A stepper motor's rotor has four toothed packs on one shaft, each 7.0 mm long. Thirteen of these sheets make up 6.5 mm of a pack, and a closing sheet finishes it. That is 1,040,000 sheets a year, so one design has to serve all four packs.

Requirements:
- The stator's bore is Ø17, with teeth at 7.2° pitch. The running gap is 0.06 mm.
- The two middle packs must stand half a tooth pitch from the outer two.
- The shaft's seat is Ø6.97 with a flat 3.08 mm from the axis, the same for every pack. Packs are bonded to it and pass on 0.09 N m in all.
- The closing sheet has four Ø1 holes at (±4.1, ±4.1) mm.
- Ring magnets, Ø15.5 outside and Ø7.2 inside, lie flat against the packs' ends.
- A pack must hold together before it reaches the shaft.

Thirteen sheets in 6.5 mm makes each 0.5 mm, and at a million a year they are stamped from electrical steel.

The half-tooth offset comes free. The 50 grooves start a quarter of a pitch, 1.8°, off the flat in the bore. Turn a pack over and they lie 1.8° off on the other side: 3.6° apart, which is half a pitch. So the middle packs are the same packs put on backwards. The flat sets them only roughly: its 0.02 mm of play lets a pack turn 0.7° either way, so a comb in the teeth, stepped by 3.6° at the middle packs, must hold all four while the adhesive sets.

The finished rotor's outside is Ø16.88 for the 0.06 mm gap. That has to be a ground size: the bore's 0.03 mm of play alone can put a pack 0.015 mm off centre, a quarter of the gap, so the bonded rotor must be ground true to the shaft's journals. A sheet stamped at Ø16.88 would leave nothing to grind, so this one is stamped at Ø17.1, which gives 0.11 mm a side. The closing sheet is ground along with it, and its designer is asked for the same Ø17.1. Grooves are 0.54 mm wide, about half of the 1.06 mm pitch, and 0.53 mm deep as stamped, which grinding brings to 0.42 mm. The bore is Ø7 with its flat at 3.1 mm, just loose enough on the seat for adhesive; the flat carries torque as well.

Four half-sheared pegs, 0.25 mm high, stand on one face with pits behind them. At Ø1.02 they grip by 0.02 mm in the next sheet's pits or in the closing sheet's holes, and hold the pack together.

The part in CadQuery (millimetres):

```python
"""Rotor lamination."""

import math

import cadquery as cq

SHEET = 0.5
BORE_D = 17
AIR_GAP = 0.06
ROTOR_D = BORE_D - 2 * AIR_GAP  # as ground on the shaft's journals
GRIND_STOCK = 0.11  # a side, on the stamped sheet
TEETH = 50
TOOTH_ANGLE = 360 / TEETH
TOOTH_GAP, TOOTH_DEPTH = 0.54, 0.42
PEG_D, PEG_H, PEG_GRIP = 1, 0.25, 0.02  # half-sheared interlocks
ROTOR_PEGS = [(sx * 4.1, sy * 4.1) for sx in (1, -1) for sy in (1, -1)]
CORE_BORE, CORE_FLAT = 7, 3.1


def rotor_gap_angles():
    """The grooves stand a quarter of a pitch off the flat, so a core that is turned over is half a pitch off."""
    return [90 + (k + 0.25) * TOOTH_ANGLE for k in range(TEETH)]


half_flat = math.sqrt((CORE_BORE / 2) ** 2 - CORE_FLAT**2)

sheet = (
    cq.Workplane("XY")
    .circle(ROTOR_D / 2 + GRIND_STOCK)
    .extrude(SHEET)
    .polarArray(ROTOR_D / 2 - TOOTH_DEPTH + 1, rotor_gap_angles()[0], 360, TEETH)
    .slot2D(2, TOOTH_GAP)
    .cutBlind(SHEET)
    .moveTo(-half_flat, CORE_FLAT)
    .threePointArc((0, -CORE_BORE / 2), (half_flat, CORE_FLAT))
    .close()
    .cutBlind(SHEET)
    .pushPoints(ROTOR_PEGS)
    .circle(PEG_D / 2)
    .cutBlind(PEG_H)
)

pegs = (
    cq.Workplane("XY", origin=(0, 0, SHEET))
    .pushPoints(ROTOR_PEGS)
    .circle((PEG_D + PEG_GRIP) / 2)
    .extrude(PEG_H)
)

result = sheet.union(pegs)
```
